On a skeletal robot hand, each finger's second segment is curled by a flat link, and this part holds the link's fixed end. Sizes run from the finger's knuckle pivot and from one face of its first segment. The link turns on a shoulder screw with an M2 thread, 21 mm ahead of the pivot and 20.5 mm above it, and the link's outer face lies 10.1 mm aside. The palm, of 4 mm acrylic, has its top 14.5 mm above the pivot and ends 15 mm ahead of it. Two M2 screws come up through it 15.2 mm aside, 3 mm behind and 6 mm ahead of the pivot; the next finger starts 20 mm aside. A blocked finger loads the link with about 4 N. Four fingers on ten hands need 40 a year, indoors.

The link's pin stands 6 mm above the palm and 6 mm beyond its front edge, so the part has to reach forward from a foot. One fold gives an upright leg in the link's plane and a flat foot on the palm.

The leg's face is 10.2 mm aside, which leaves the link 0.1 mm of play. It runs forward to the pin and is rounded at 3.8 mm about a 2.1 mm hole. The 4 N acts almost in the plane of the sheet, so 1 mm of 5052 aluminium is enough.

The foot is 21.5 mm long, stops at the palm's front edge and ends 1.8 mm short of the next finger. It takes both screws and spreads their nuts' load on the acrylic.

The blank is laser-cut and folded once. The pivot hole is drilled, because it locates the link.

CAD program (FreeCAD, mm):

```python
"""Finger lug. On the palm; carries the link that curls the middle segment."""

import math
import FreeCAD as App
import Part
from FreeCAD import Vector

HAND_SHEET = 1  # lugs and links
ACRYLIC = 4  # the palm
SEGMENT = 3  # the digits; extruded acrylic, good to 0.15
CLEAR_M2 = 2.2
PALM_Z = 10.5
PRONG = 15
LUG_PIN = (21, 20.5)
PIVOT_HOLE_M2 = 2.1
PIVOT_PLAY = 0.1
SEGMENT_GAP = 3  # room for the screws' heads
MIDDLE_Y = SEGMENT + SEGMENT_GAP
LINK_Y = MIDDLE_Y + SEGMENT + PIVOT_PLAY
LUG_Y = LINK_Y + HAND_SHEET + PIVOT_PLAY
FOOT_END, FOOT_SCREWS = 18.2, [(-3, 15.2), (6, 15.2)]


def belt(y, *wheels):
    """The outline, in the side view at y, that runs anticlockwise round circles (x, z, r): r < 0 is a hollow, r = 0 a corner."""
    ways = []
    for (x0, z0, r0), (x1, z1, r1) in zip(wheels, wheels[1:] + wheels[:1]):
        ways.append(math.atan2(z1 - z0, x1 - x0) + math.asin((r0 - r1) / math.hypot(x1 - x0, z1 - z0)))
    rim = lambda w, a: Vector(w[0] + w[2] * math.sin(a), y, w[1] - w[2] * math.cos(a))
    edges = []
    for k, wheel in enumerate(wheels):
        come, go = ways[k - 1], ways[k]
        if wheel[2]:
            sweep = math.copysign(((go - come) * math.copysign(1, wheel[2])) % math.tau, wheel[2])
            edges.append(Part.Arc(rim(wheel, come), rim(wheel, come + sweep / 2), rim(wheel, go)).toShape())
        edges.append(Part.LineSegment(rim(wheel, go), rim(wheels[(k + 1) % len(wheels)], go)).toShape())
    return Part.Face(Part.Wire(edges))


t, top, rear, front = HAND_SHEET, PALM_Z + ACRYLIC, -6.5, PRONG
fold = top + 2 * t

leg = belt(LUG_Y, (rear, fold, 0), (front, fold, 0), (*LUG_PIN, 3.8), (13, 25, 2.2), (3, 21, -1), (rear + 1, 19, 1))
leg = leg.extrude(Vector(0, t, 0))
leg = leg.cut(Part.makeCylinder(PIVOT_HOLE_M2 / 2, t, Vector(LUG_PIN[0], LUG_Y, LUG_PIN[1]), Vector(0, 1, 0)))

# the foot and its bend, of inside radius t
bend = Vector(rear, LUG_Y + 2 * t, fold)
middle = Vector(0, -math.sqrt(0.5), -math.sqrt(0.5))
outer = [bend + Vector(0, -2 * t, 0), bend + middle * (2 * t), bend + Vector(0, 0, -2 * t)]
inner = [bend + Vector(0, 0, -t), bend + middle * t, bend + Vector(0, -t, 0)]
end_low, end_high = Vector(rear, FOOT_END, top), Vector(rear, FOOT_END, top + t)
section = Part.Wire([
    Part.Arc(*outer).toShape(),
    Part.LineSegment(outer[2], end_low).toShape(),
    Part.LineSegment(end_low, end_high).toShape(),
    Part.LineSegment(end_high, inner[0]).toShape(),
    Part.Arc(*inner).toShape(),
    Part.LineSegment(inner[2], outer[0]).toShape(),
])
foot = Part.Face(section).extrude(Vector(front - rear, 0, 0))

lug = leg.fuse(foot).removeSplitter()
for x, y in FOOT_SCREWS:
    lug = lug.cut(Part.makeCylinder(CLEAR_M2 / 2, t, Vector(x, y, top)))

result = lug
Part.show(result)
```
